- Keeps a pile of 40 mm balls off the one ball that is entering an outlet, and carries a roller that wipes stray balls away before it.
- Datum: upright axis of the feed disc and the floor under the balls; x along the outlet, y to its left.
- Balls come round anticlockwise, along a wall of 113 mm radius at the hood's level, and reach the outlet at y = 0.
- Support: the outlet pipe's flat top, 50 mm above the floor, about 10 mm wide in y, from x = 66 to beyond the wall.
- Roller: 8 mm across, from y = -89 to -37 mm, on a 3 mm axle at x = 54 mm, 44.8 mm above the floor.
- A ball caught half way under the roller must be able to lift it; the disc pushes with 5.5 N, or 16 N at stall.
- Loose balls must not catch on edges ahead of the roller.
- Indoors. 500 a year.

The roller has to give way to a caught ball and come back, so the hood itself is the spring. I laser cut it from 0.8 mm stainless spring strip and bend it. It is fixed only at the pipe's top, by two M3 screws at x = 91 and 102 mm, and reaches from there to the roller as a free leaf.

The flat roofs the balls' path from x = 64 mm outwards. Its outer edge follows a 109 mm radius, 4 mm inside the wall, so it can flex without rubbing.

Two ears turn down over bends 5 mm wide, with an inside radius of 3.2 mm, which hard strip needs so as not to crack. Their inner faces leave the roller 0.5 mm at each end, and 3.2 mm holes take the axle. The ears hang at x = 60 mm, behind the roller, and reach forward to its axle with round ends of 3 mm radius. These stay within the roller's own 4 mm, so loose balls meet the roller first.

The model, in FreeCAD:

```python
"""Hood. A leaf spring that carries the wiper roller: it lifts off a ball that is caught half way into its pocket.
z = 0 is the underside of the flat, 50 mm above the floor under the balls; x and y are from the axis of the feed disc."""

import math

import FreeCAD as App
import Part
from FreeCAD import Vector

BALL = 40  # ITTF ball
CLEAR = {2.5: 2.9, 3: 3.4, 4: 4.5}  # ISO 273 medium
LEG_TOP = 73
SHELF_T = 9
WALL = 2
TUB_Z = LEG_TOP + SHELF_T
TUB_H = 205
LID_Z = TUB_Z + TUB_H + WALL
FIELD_DEEP = 4
FIELD_Z = LID_Z - FIELD_DEEP
THRUST_T = 1
RING_Z = FIELD_Z + THRUST_T
RING_T = 12
BUCKET_Z = RING_Z + RING_T
BARREL_Z = BUCKET_Z + 30
FLOOR_Z = BUCKET_Z + WALL
FLOOR_T = 6.5
HOOD_T, HOOD_BEND, HOOD_R, HOOD_FRONT, HOOD_EDGE_Y, HOOD_SCREWS_X = 0.8, 3.2, 109, 64, 14, (91, 102)
WIPER_D, WIPER_BORE, WIPER_X, WIPER_Y, WIPER_PLAY = 8, 3.2, 54, (-89, -37), 0.5
EAR_X, EAR_W, EAR_R = 60, 5, 3  # the ears hang behind the roller and reach forward to its axle, so loose balls meet only the roller
WIPER_Z = FLOOR_Z + FLOOR_T + BALL + 0.8 + WIPER_D / 2  # just clear of a ball in its pocket
PIPE_SEAT = 28.5
HOOD_Z = BARREL_Z + PIPE_SEAT
EARS_Y = (WIPER_Y[0] - WIPER_PLAY, WIPER_Y[1] + WIPER_PLAY)  # their inner faces
TONGUE_Y = (EARS_Y[0] + HOOD_BEND, EARS_Y[1] - HOOD_BEND)
EAR_L = HOOD_Z - HOOD_BEND - WIPER_Z  # from the bend to the axle


def hood_top():
    """The flat that roofs the outlet, with the tongue between the ears."""
    r = 3  # corner radius
    back = EAR_X - EAR_W / 2
    corner_y = HOOD_EDGE_Y - r
    corner_x = math.sqrt((HOOD_R - r) ** 2 - corner_y ** 2)  # the corner that runs into the rim
    angle = math.atan2(corner_y, corner_x)
    middle = (angle + math.pi / 2) / 2

    rim_start = Vector(math.sqrt(HOOD_R ** 2 - TONGUE_Y[0] ** 2), TONGUE_Y[0], 0)
    rim_end = Vector(HOOD_R * math.cos(angle), HOOD_R * math.sin(angle), 0)
    edge_start = Vector(corner_x, HOOD_EDGE_Y, 0)
    edge_end = Vector(HOOD_FRONT + r, HOOD_EDGE_Y, 0)
    front_start = Vector(HOOD_FRONT, corner_y, 0)
    rim_corner = Vector(corner_x + r * math.cos(middle), corner_y + r * math.sin(middle), 0)
    front_corner = Vector(HOOD_FRONT + r - r * math.sqrt(0.5), corner_y + r * math.sqrt(0.5), 0)

    outline = Part.Wire([
        Part.Arc(rim_start, Vector(HOOD_R, 0, 0), rim_end).toShape(),
        Part.Arc(rim_end, rim_corner, edge_start).toShape(),
        Part.LineSegment(edge_start, edge_end).toShape(),
        Part.Arc(edge_end, front_corner, front_start).toShape(),
    ] + Part.makePolygon([
        front_start,
        Vector(HOOD_FRONT, TONGUE_Y[1], 0),
        Vector(back, TONGUE_Y[1], 0),
        Vector(back, TONGUE_Y[0], 0),
        rim_start,
    ]).Edges)
    top = Part.Face(outline).extrude(Vector(0, 0, HOOD_T))
    for x in HOOD_SCREWS_X:
        top = top.cut(Part.makeCylinder(CLEAR[3] / 2, HOOD_T + 2, Vector(x, 0, -1)))
    return top


def ear_outline():
    """About the axle; the bend begins EAR_L above it."""
    back = EAR_X + EAR_W / 2 - WIPER_X
    start = Vector(math.sqrt(EAR_R ** 2 - EAR_L ** 2), 0, EAR_L)
    top = Vector(back, 0, EAR_L)
    side = Vector(back, 0, 0)
    corner = Vector(back - EAR_R + EAR_R * math.sqrt(0.5), 0, -EAR_R * math.sqrt(0.5))
    bottom = Vector(back - EAR_R, 0, -EAR_R)
    end = Vector(0, 0, -EAR_R)
    outline = Part.Wire([
        Part.LineSegment(start, top).toShape(),
        Part.LineSegment(top, side).toShape(),
        Part.Arc(side, corner, bottom).toShape(),
        Part.LineSegment(bottom, end).toShape(),
        Part.Arc(end, Vector(-EAR_R, 0, 0), start).toShape(),
    ])
    bore = Part.Wire([Part.makeCircle(WIPER_BORE / 2, Vector(0, 0, 0), Vector(0, 1, 0))])
    return Part.makeFace([outline, bore], "Part::FaceMakerBullseye")


parts = []
for side, root, face in zip((-1, 1), TONGUE_Y, EARS_Y):
    x0, x1 = EAR_X - EAR_W / 2, EAR_X + EAR_W / 2
    section = Part.Face(Part.makePolygon([
        Vector(x0, root, 0),
        Vector(x1, root, 0),
        Vector(x1, root, HOOD_T),
        Vector(x0, root, HOOD_T),
        Vector(x0, root, 0),
    ]))
    parts.append(section.revolve(Vector(0, root, -HOOD_BEND), Vector(-side, 0, 0), 90))
    ear = ear_outline().translated(Vector(WIPER_X, face, WIPER_Z - HOOD_Z))
    parts.append(ear.extrude(Vector(0, side * HOOD_T, 0)))

hood = hood_top().multiFuse(parts).removeSplitter()

result = hood
Part.show(result)
```
